The shelf carries the robot's goods bin. Datum: its underside on the robot's axis; +y toward the door, bearings from +x.

- Four uprights below at (±150, ±78), M5.
- Bin feet on top at (±90, −60), (±90, 90), (0, 15), 3.5 tapping screws from below. Goods dropped in: 200 N.
- Door rollers: M5 at radius 181.15, bearings −22, 23, 68, 113.
- Door track and gutter: M4 at radius 182, bearings −37, 31, 48, 90, 132. The gutter hangs down outside radius 189.4, bearings 38 to 142.
- Two tall uprights pass in front, rear faces at y −132, x ±100; tie them at z −17, M5.
- Rear cover's bosses: (±34, 183, −20), 3.5 screws. Front cover's studs: 10 mm grommets at (±55, −176, −17).
- Cables rise near (−126, −138).

Stay within radius 206. Yearly need: 1,500.

One bent sheet can be table, tie and cover bracket together: 3 mm aluminium, laser-cut to radius 203, with six tabs bent down from inside its outline.

At 3 mm, bending is no worry. With 200 N spread over the five feet, the moment at mid-span is 100 x 150 − 80 x 90 = 7.8 N m. Counting only the 156 mm between the uprights, less the middle hole, that is about 34 MPa, far below the 190 or so at which 5052-H32 yields.

Two tabs lie against the tall uprights and steady them. Two meet the rear cover's bosses, and two hold the grommets for the front cover's studs. Rollers, track and gutter screw into press-in nuts, since 3 mm of aluminium gives little thread.

The rim is cut back to radius 189 where the gutter hangs, leaving it 0.4. A cut in the rim lets the cables up.

The part in CadQuery (millimetres):

```python
"""Shelf."""

from math import cos, radians, sin
import cadquery as cq

GAP = 0.4  # at a seam
CLEAR = {2: 2.4, 3: 3.4, 3.5: 4, 4: 4.5, 5: 5.5, 6: 6.6}  # screw: clearance hole
REAR_BOSSES = [(115, 170, 320), (34, 183, 485)]
STUD_BOSSES = [(55, -180, 488), (80, -159, 690)]
BIN_FEET = [(90, -60), (-90, -60), (90, 90), (-90, 90), (0, 15)]
PLATE = 3
SHELF_Z = 505
SHELF_R = 203
LOW_UPRIGHT, HIGH_UPRIGHT = (150, 78), (100, -142)
PROFILE = 20
TRUNK_AT = (-126, -138)  # where the cables pass the shelf
CLINCH = {4: (5.4, 7.9, 2), 5: (6.4, 8.7, 2)}  # shank, body, height
STUD_GROMMET = (10, 5.4)
RUNNER = (3, 12)
RUNNER_R = 194.75
ROLLER_D, ROLLER_PLAY, ROLLERS = 20, 0.6, (113, 68, 23, -22)
TRACK_START = -47
TRACK_SCREW_R = 182
TRACK_SCREWS = (10, 78)
GUTTER_IN = 189.4
GUTTER_HALF = 52
GUTTER_SCREWS = (48, 90, 132)


def polar(r, angle):
    return r * cos(radians(angle)), r * sin(radians(angle))


def both(*points):
    """Each point and its twin on the other side of the robot."""
    return [(side * p[0], *p[1:]) for p in points for side in (1, -1)]


def four(x, y):
    return both((x, -y), (x, y))


def place(body, x, y, heading):
    """Move a body from the origin, where the flange faces +x, to the flange's place."""
    return body.rotate((0, 0, 0), (0, 0, 1), heading).translate((x, y, 0))


def bent_flange(x, y, heading, width, length, reach, d, t=PLATE):
    """A flange bent down from the plate, with one hole."""
    back = 2 * t  # all bends have an inner radius of one thickness
    end = t - length
    c = cos(radians(45))
    body = (
        cq.Workplane("XZ")
        .moveTo(-back, t)
        .threePointArc((-back + 2 * t * c, -t + 2 * t * c), (0, -t))
        .lineTo(0, end)
        .lineTo(-t, end)
        .lineTo(-t, -t)
        .threePointArc((-back + t * c, -t + t * c), (-back, 0))
        .close()
        .extrude(width / 2, both=True)
        .edges("|X").edges("<Z").fillet(5)
    )
    hole = cq.Workplane("YZ").center(0, t - reach).circle(d / 2).extrude(2 * t, both=True)
    return place(body.cut(hole), x, y, heading)


def relief(x, y, heading, width, length, t=PLATE):
    """What a plate loses where a flange is cut free inside its outline."""
    start = cq.Workplane("XY", origin=(-2 * t, 0, 0))
    opening = start.box(length + 30, width + 2 * t, t, centered=(False, True, False))
    slots = start.rarray(1, width + t, 1, 2).slot2D(2 * t + 1, t).extrude(t)
    return place(opening.union(slots), x, y, heading)


def screw_flange(x, y, z, z0, heading, d, width=24, t=PLATE, rim=6):
    """A square flange of the plate at z0 with one hole at (x, y, z)."""
    reach = z0 + t - z
    return x, y, heading, width, reach + rim + d, reach, d


ROLLER_AT = [polar(RUNNER_R - RUNNER[0] - ROLLER_PLAY - ROLLER_D / 2, a) for a in ROLLERS]
TRACK_BOLTS = [polar(TRACK_SCREW_R, a) for a in (*[TRACK_START + a for a in TRACK_SCREWS], *GUTTER_SCREWS)]
UPRIGHT_TABS = both((HIGH_UPRIGHT[0], HIGH_UPRIGHT[1] + PROFILE / 2, SHELF_Z - 17))  # the shelf holds the high uprights about a third of the way up
SHELF_TABS = ([screw_flange(*p, SHELF_Z, -90, CLEAR[5], PROFILE) for p in UPRIGHT_TABS]
              + [screw_flange(*p, SHELF_Z, 90, CLEAR[3.5], 20) for p in both(REAR_BOSSES[1])]
              + [screw_flange(x, y + 4, z, SHELF_Z, -90, STUD_GROMMET[0]) for x, y, z in both(STUD_BOSSES[0])])


def fan(r0, r1, a0, a1, corner, t):
    """Part of a ring, with rounded corners."""
    middle = (a0 + a1) / 2
    return (
        cq.Workplane("XY")
        .moveTo(*polar(r0, a0))
        .threePointArc(polar(r0, middle), polar(r0, a1))
        .lineTo(*polar(r1, a1))
        .threePointArc(polar(r1, middle), polar(r1, a0))
        .close()
        .extrude(t)
        .edges("|Z").fillet(corner)
    )


shelf = cq.Workplane("XY").circle(SHELF_R).extrude(PLATE)
shelf = shelf.cut(fan(GUTTER_IN - GAP, SHELF_R + 10, 89.5 - GUTTER_HALF, 90.5 + GUTTER_HALF, 1.5, PLATE))  # the gutter hangs here
for x, y, heading, width, length, *_ in SHELF_TABS:
    shelf = shelf.cut(relief(x, y, heading, width, length))

trunk = (
    cq.Workplane("XY", origin=(TRUNK_AT[0] - 16, TRUNK_AT[1] - 10, 0))
    .rect(62, 60)
    .extrude(PLATE)
    .edges("|Z").fillet(6)
)
shelf = shelf.cut(trunk)

for d, places in (
    (CLEAR[5], four(*LOW_UPRIGHT)),
    (CLEAR[3.5], BIN_FEET),
    (CLINCH[5][0], ROLLER_AT),
    (CLINCH[4][0], TRACK_BOLTS),
):
    shelf = shelf.cut(cq.Workplane("XY").pushPoints(places).circle(d / 2).extrude(PLATE))

for tab in SHELF_TABS:
    shelf = shelf.union(bent_flange(*tab))

result = shelf
```
